Road wheel centre for a classroom robot car, pushed on and pulled off by hand; 100,000 a year. Measure z along the axle, outboard from the tyre's middle.

- Shaft: 5.4 mm with two flats 3.7 mm apart, from z = −16.8 to its end at z = −8.5. The gear housing's face is at z = −17.6.
- Tyre: rubber, 67 × 26 mm. Its two beads have a free bore of 49.5 mm and outer faces 22.4 mm apart. Beside them it is rebated to 53 mm diameter.
- Screw heads reach z = −13.2 between radii 19.5 and 25.1 mm.
- It transmits 0.08 N·m and must run true without wobble.
- A hand can press on the wheel with 25 N.
- Indoor use.

The shaft ends well inboard of the tyre's middle, so the wheel needs a long hub reaching back to z = −16.8, 0.8 mm short of the housing. Moulded ABS gives that hub, the spokes and the tyre seat in one piece.

The bore has to centre the wheel yet release by hand. A drafted bore alone would wobble, so its last 2 mm is a close land at the shaft's end. Two small ribs along the flats crush slightly and hold the wheel; the flats carry the torque. Removal force is estimated at 70 N, to be tested. The hole continues outward as a core hole, to avoid a thick lump behind the centre button.

The barrel is 51 mm across, which stretches the beads by 3%. Lips of 53 mm, 1.3 mm wide, keep them in; two mould slides form the channel between. The rim is 25 mm wide and clears the screw heads by 0.7 mm. Five hollow-backed spokes, each with a 1 mm rib, join barrel and hub with walls near 1.1 mm. The ledge where they meet the barrel is still solid: 3.1 mm long along the axle and 2.5 mm thick, or 3.6 mm at the spokes' ends. It will sink and slow the cooling, so it must be cored from behind to 1.1 mm before the mould is cut.

The part in CadQuery (millimetres):

```python
"""Rim."""

from math import cos, hypot, radians, sin, sqrt, tan
import cadquery as cq

SIDES = (-1, 1)
DRAFT = 1
FINE_DRAFT = 0.6
RIM_D, RIM_W, RIM_WALL, LIP_W, LIP_R = 53, 25, 1.1, 1.3, 0.6
BARREL_D = 51
LEDGE_D, LEDGE_Z = 46, 9.6
SPOKES, SPOKE_TIP_W, SPOKE_FLARE, SPOKE_VALLEY_R = 5, 6, 15, 3.5
SPOKE_FACE_Z, SPOKE_BACK_Z, SPOKE_NOSE = 11, 6.5, 1.5
DIMPLE_D, DIMPLE_DEPTH, DIMPLE_R = 1.6, 0.3, 17.5
DISH_D, DISH_FLOOR_D, DISH_FLOOR_Z = 17, 14.5, 7
BUTTON_D, BUTTON_Z = 8.6, 10
HUB_D = 9
RIB_W, RIB_HUB_Z, RIB_RIM_Z = 1, 1, 5
SHAFT_D, SHAFT_AF, SHAFT_END, FLAT_START = 5.4, 3.7, 18.5, 10.2
LAND_GRIP, LAND_L = 0.02, 2  # interference and length of the short land that ends the drafted bore and centres the wheel
CRUSH, CRUSH_R = 0.2, 0.2  # two ribs hold the wheel with 55 N, and the land adds 15: their interference across the bore, and their radius
LEAD_IN = 0.3
WHEEL_Z = 27
HUB_END = FLAT_START - WHEEL_Z


def slope(angle):
    return tan(radians(angle))


def section(points):
    """A closed outline in the XZ plane."""
    return cq.Workplane("XZ").polyline(points).close()


def two_flats(diameter, across, z=0):
    """A circle with two flats that face along y."""
    r, y = diameter / 2, across / 2
    x = sqrt(r**2 - y**2)
    return (
        cq.Workplane("XY", origin=(0, 0, z))
        .moveTo(-x, -y)
        .lineTo(x, -y)
        .threePointArc((r, 0), (x, y))
        .lineTo(-x, y)
        .threePointArc((-r, 0), (-x, -y))
        .close()
    )


def crush_ribs(start, end):
    """A rib along each flat of a bore for the output shaft"""
    return (
        cq.Workplane("XY", origin=(0, 0, start))
        .pushPoints([(0, side * ((SHAFT_AF - CRUSH) / 2 + CRUSH_R)) for side in SIDES])
        .circle(CRUSH_R)
        .extrude(end - start)
    )


def star(inset, z):
    """The five spokes in outline; their tips run into the barrel."""
    reach, pitch = RIM_D / 2, 360 / SPOKES
    root = SPOKE_TIP_W / 2 - inset / cos(radians(SPOKE_FLARE)) + LEDGE_D / 2 * slope(SPOKE_FLARE)
    valley = root / (slope(pitch / 2) + slope(SPOKE_FLARE))
    tip = root - reach * slope(SPOKE_FLARE)
    spoke = [(reach, -tip), (reach, tip), (valley, valley * slope(pitch / 2))]
    points = []
    for k in range(SPOKES):
        c, s = cos(radians(k * pitch)), sin(radians(k * pitch))
        points += [cq.Vector(x * c - y * s, x * s + y * c, z) for x, y in spoke]
    outline = cq.Wire.makePolygon(points, close=True)
    valleys = [v for v in outline.Vertices() if hypot(v.X, v.Y) < LEDGE_D / 2]
    return outline.fillet2D(SPOKE_VALLEY_R + inset, valleys)


def spider(inset):
    """The spokes as a solid, or with an inset the pocket behind them."""
    face, edge = SPOKE_FACE_Z - inset, LEDGE_D / 2
    if inset:
        ends = [(edge - inset, face - SPOKE_NOSE), (edge - inset, SPOKE_BACK_Z)]
    else:
        ends = [(edge + RIM_WALL, LEDGE_Z - RIM_WALL), (edge + RIM_WALL, SPOKE_BACK_Z)]
    envelope = section([(0, SPOKE_BACK_Z), (0, face), (edge - SPOKE_NOSE - inset, face), *ends]).revolve()
    return (
        cq.Workplane("XY", origin=(0, 0, SPOKE_BACK_Z))
        .add(star(inset, SPOKE_BACK_Z))
        .toPending()
        .extrude(SPOKE_FACE_Z - SPOKE_BACK_Z + 1, taper=DRAFT)
        .intersect(envelope)
    )


def rim_rib():
    top, reach = SPOKE_FACE_Z - RIM_WALL / 2, BARREL_D / 2 - RIM_WALL / 2
    root = RIB_W / 2 + (top - RIB_HUB_Z) * slope(FINE_DRAFT)
    side = section([(HUB_D / 2 - 1, RIB_HUB_Z), (DISH_D / 2, RIB_HUB_Z), (reach, RIB_RIM_Z), (reach, LEDGE_Z - RIM_WALL),
                    (LEDGE_D / 2 - SPOKE_NOSE - RIM_WALL, top), (HUB_D / 2 - 1, top)]).extrude(RIB_W, both=True)
    return (
        cq.Workplane("YZ")
        .polyline([(-RIB_W / 2, RIB_HUB_Z), (RIB_W / 2, RIB_HUB_Z), (root, top), (-root, top)])
        .close()
        .extrude(reach)
        .intersect(side)
    )


half, lip, barrel = RIM_W / 2, RIM_D / 2, BARREL_D / 2
inside, lean = barrel - RIM_WALL, slope(FINE_DRAFT)
dish_back = DISH_FLOOR_Z - RIM_WALL

# Barrel with a lip at each end and a ledge behind the outer one
rim = (
    section([(lip, half), (lip, half - LIP_W), (barrel, half - LIP_W), (barrel, LIP_W - half), (lip, LIP_W - half), (lip, -half),
             (inside + lean * half, -half), (inside - lean * SPOKE_BACK_Z, SPOKE_BACK_Z), (LEDGE_D / 2, SPOKE_BACK_Z),
             (LEDGE_D / 2 + 0.1, LEDGE_Z), (inside - 0.3, LEDGE_Z), (inside, half)])
    .revolve()
    .faces(">Z or <Z")
    .edges()
    .fillet(LIP_R)
)
rim = rim.union(spider(0)).cut(spider(RIM_WALL))

# Dish, hub and a rib behind each spoke
hub = section([(0, SPOKE_FACE_Z - RIM_WALL / 2), (DISH_D / 2 + RIM_WALL, SPOKE_FACE_Z - RIM_WALL / 2), (DISH_FLOOR_D / 2 + RIM_WALL, dish_back),
               (HUB_D / 2 + lean * (dish_back - HUB_END), dish_back), (HUB_D / 2, HUB_END), (0, HUB_END)]).revolve()
rim = rim.union(hub)
rib = rim_rib()
for k in range(SPOKES):
    rim = rim.union(rib.rotate((0, 0, 0), (0, 0, 1), k * 360 / SPOKES))
dish = (
    section([(0, BUTTON_Z), (BUTTON_D / 2, BUTTON_Z), (BUTTON_D / 2 + 0.2, DISH_FLOOR_Z), (DISH_FLOOR_D / 2, DISH_FLOOR_Z),
             (DISH_D / 2, SPOKE_FACE_Z), (DISH_D / 2, half), (0, half)])
    .revolve()
    .edges(cq.selectors.RadiusNthSelector(0) + cq.selectors.RadiusNthSelector(2))  # button's rim and floor's outer edge
    .fillet(1)
)
dimples = (
    cq.Workplane("XY", origin=(0, 0, SPOKE_FACE_Z))
    .polarArray(DIMPLE_R, 0, 360, SPOKES)
    .circle(DIMPLE_D / 2)
    .extrude(-DIMPLE_DEPTH)
)
rim = rim.cut(dish).cut(dimples)

# The shaft's flats drive the bore, and two ribs hold it on; beyond them it tapers on as a core hole
grip = SHAFT_END - WHEEL_Z
land_d, land_af, land_z = SHAFT_D - LAND_GRIP, SHAFT_AF - LAND_GRIP, grip - LAND_L
flare = 2 * lean * (land_z - HUB_END)
drafted_bore = cq.Solid.makeLoft([
    two_flats(land_d + flare, land_af + flare, HUB_END).val(),
    two_flats(land_d, land_af, land_z).val(),
])
rim = (
    rim.cut(two_flats(land_d, land_af, land_z).extrude(LAND_L))
    .cut(cq.Workplane(obj=drafted_bore))
    .union(crush_ribs(HUB_END, grip))
    .cut(two_flats(SHAFT_D - CRUSH, SHAFT_AF - CRUSH, grip).extrude(BUTTON_Z - RIM_WALL - grip, taper=DRAFT))
    .cut(two_flats(SHAFT_D + 2 * LEAD_IN, SHAFT_AF + 2 * LEAD_IN, HUB_END).extrude(2 * LEAD_IN, taper=45))
)

result = rim
```
